A camera head's upright folds on a hinge with one of these parts on each side. Measure from the pivot axis, and inward from the lower cheek's inner face.
1. Upright: its end is 71.5 mm from the pivot. Side rebates 6.5 mm deep run on to 84 mm, with M3 threads at 80 mm, 12 mm either side of the centreline.
2. Lower cheek: 40 mm wide, 6.5 mm thick, straight edge 20 mm from the pivot. It has a boss 11.9 mm across and 4.8 mm high, closed by a 34 mm disc.
3. On the boss: a bush 14 mm outside, a 26 x 0.5 mm washer on each side of this part, and a disc spring 1.0 mm high as fitted.
4. A 4 mm pin stands 2.2 mm out at 16.3 mm radius, 134° from the lower cheek's length. It ends the 90° swing when straight.
5. When square, this part bears 4.7 N m against the lower cheek.
6. 1,600 a year, flush outside.

The part has two levels. An outer plate 6.5 mm thick lies flush with the lower cheek, and a 4 mm tongue passes inside it to the pivot. Both are milled from one piece of 6061-T6, then anodised.

The load is taken where the plate's square end meets the lower cheek's edge. The end is relieved by 0.3 mm in the middle, which leaves a toe 8 mm wide at each side. The inner toe bears about 16 mm from the pivot: 4.7 / 0.016 = 290 N, or 6 MPa. Toes on both sides make the part symmetrical, so one shape serves left and right.

The tongue starts 0.5 mm in, for the first washer. A 26.4 mm recess seats the second at 3.3 mm, which leaves the spring its 1.0 mm under the disc.

An arc groove 4.1 mm wide and 2 mm deep runs over the pin. It reaches 46° each way, so the pin stops the straight position but is 2° clear when the toes touch.

The model, in FreeCAD:

```python
"""Upper cheek."""

import math

import FreeCAD as App
import Part
from FreeCAD import Vector

CLEAR = {2: 2.4, 2.5: 2.9, 3: 3.4, 4: 4.5}
SINK = 2.24  # head of an ISO 10642 screw, in diameters
EDGE = 0.6  # chamfer on outer edges
LEAD_IN = 0.3  # chamfer at the mouth of a fit
CASE_T = 40
CHEEK_T = 6.5
MID = CASE_T / 2
CHEEK_SCREW_IN = 4
CHEEK_SCREW_SPAN = 24
UPPER_CHEEK_L = 84
TONGUE_L, TONGUE_T, TONGUE_R, TOE_W, TOE_RELIEF = 51, 4, 5, 8, 0.3
BUSH_D = 14
WASHER_D = 26
WASHER_T = 0.5
SPRING_SEAT = 3.3
STOP_R = 16.3
STOP_SWING = 46
STOP_GROOVE = (4.1, 2)


def seat(p, d, depth):
    """A bore up from p with a lead-in at its mouth."""
    hole = Part.makeCylinder(d / 2, depth, p)
    return hole.fuse(Part.makeCone(d / 2 + LEAD_IN, d / 2, LEAD_IN, p))


def countersunk(p, d, depth):
    """A screw hole up from p with its head at p."""
    hole = Part.makeCylinder(CLEAR[d] / 2, depth, p)
    return hole.fuse(Part.makeCone(SINK * d / 2, d / 2, (SINK - 1) * d / 2, p))


def outline(*corners):
    points = [Vector(x, y, 0) for x, y in corners]
    return Part.Face(Part.makePolygon(points + points[:1]))


def slab(face, z0, z1):
    """The face extruded from z0 to z1."""
    return face.translated(Vector(0, 0, z0)).extrude(Vector(0, 0, z1 - z0))


def cheek_screws(length):
    return [Vector(length - CHEEK_SCREW_IN, side * CHEEK_SCREW_SPAN / 2, -CHEEK_T) for side in (-1, 1)]


def round_end(length, r):
    k = r * (1 - math.sqrt(0.5))
    a, b = Vector(0, -MID, 0), Vector(length - r, -MID, 0)
    c, d = Vector(length, r - MID, 0), Vector(length, MID - r, 0)
    e, f = Vector(length - r, MID, 0), Vector(0, MID, 0)
    curves = [
        Part.LineSegment(a, b),
        Part.Arc(b, Vector(length - k, k - MID, 0), c),
        Part.LineSegment(c, d),
        Part.Arc(d, Vector(length - k, MID - k, 0), e),
        Part.LineSegment(e, f),
        Part.Arc(f, Vector(-MID, 0, 0), a),
    ]
    return Part.Face(Part.Wire([curve.toShape() for curve in curves]))


def slot_arc(radius, swing, width):
    """A round-ended slot that swings to both sides of the x axis."""
    a = math.radians(swing)
    cos, sin = math.cos(a), math.sin(a)
    inner, outer = radius - width / 2, radius + width / 2
    tip_x, tip_y = radius * cos - width / 2 * sin, radius * sin + width / 2 * cos
    p, q = Vector(outer * cos, -outer * sin, 0), Vector(outer * cos, outer * sin, 0)
    s, t = Vector(inner * cos, inner * sin, 0), Vector(inner * cos, -inner * sin, 0)
    arcs = [
        Part.Arc(p, Vector(outer, 0, 0), q),
        Part.Arc(q, Vector(tip_x, tip_y, 0), s),
        Part.Arc(s, Vector(inner, 0, 0), t),
        Part.Arc(t, Vector(tip_x, -tip_y, 0), p),
    ]
    return Part.Face(Part.Wire([arc.toShape() for arc in arcs]))


heel, toe = MID + TOE_RELIEF, MID - TOE_W
plate = outline((MID, -MID), (UPPER_CHEEK_L, -MID), (UPPER_CHEEK_L, MID), (MID, MID), (MID, toe), (heel, toe - 2), (heel, 2 - toe), (MID, -toe))
tongue = round_end(TONGUE_L, TONGUE_R)

part = slab(plate, -CHEEK_T, 0)
outer_edges = [
    e for e in part.Edges
    if abs(e.CenterOfMass.z + CHEEK_T) < 1e-4 and abs(abs(e.CenterOfMass.y) - MID) < 1e-4
]
part = part.makeChamfer(EDGE, outer_edges)
part = part.multiFuse([
    slab(tongue, WASHER_T, WASHER_T + TONGUE_T),
    slab(tongue, 0, WASHER_T).common(slab(plate, 0, WASHER_T)),
]).removeSplitter()

part = part.cut(Part.makeCylinder((WASHER_D + 0.4) / 2, WASHER_T + TONGUE_T - SPRING_SEAT, Vector(0, 0, SPRING_SEAT)))
part = part.cut(seat(Vector(0, 0, WASHER_T), BUSH_D, TONGUE_T))
part = part.cut(slab(slot_arc(STOP_R, STOP_SWING, STOP_GROOVE[0]), WASHER_T, WASHER_T + STOP_GROOVE[1]))
for p in cheek_screws(UPPER_CHEEK_L):
    part = part.cut(countersunk(p, 3, CHEEK_T))

result = part.removeSplitter()
Part.show(result)
```
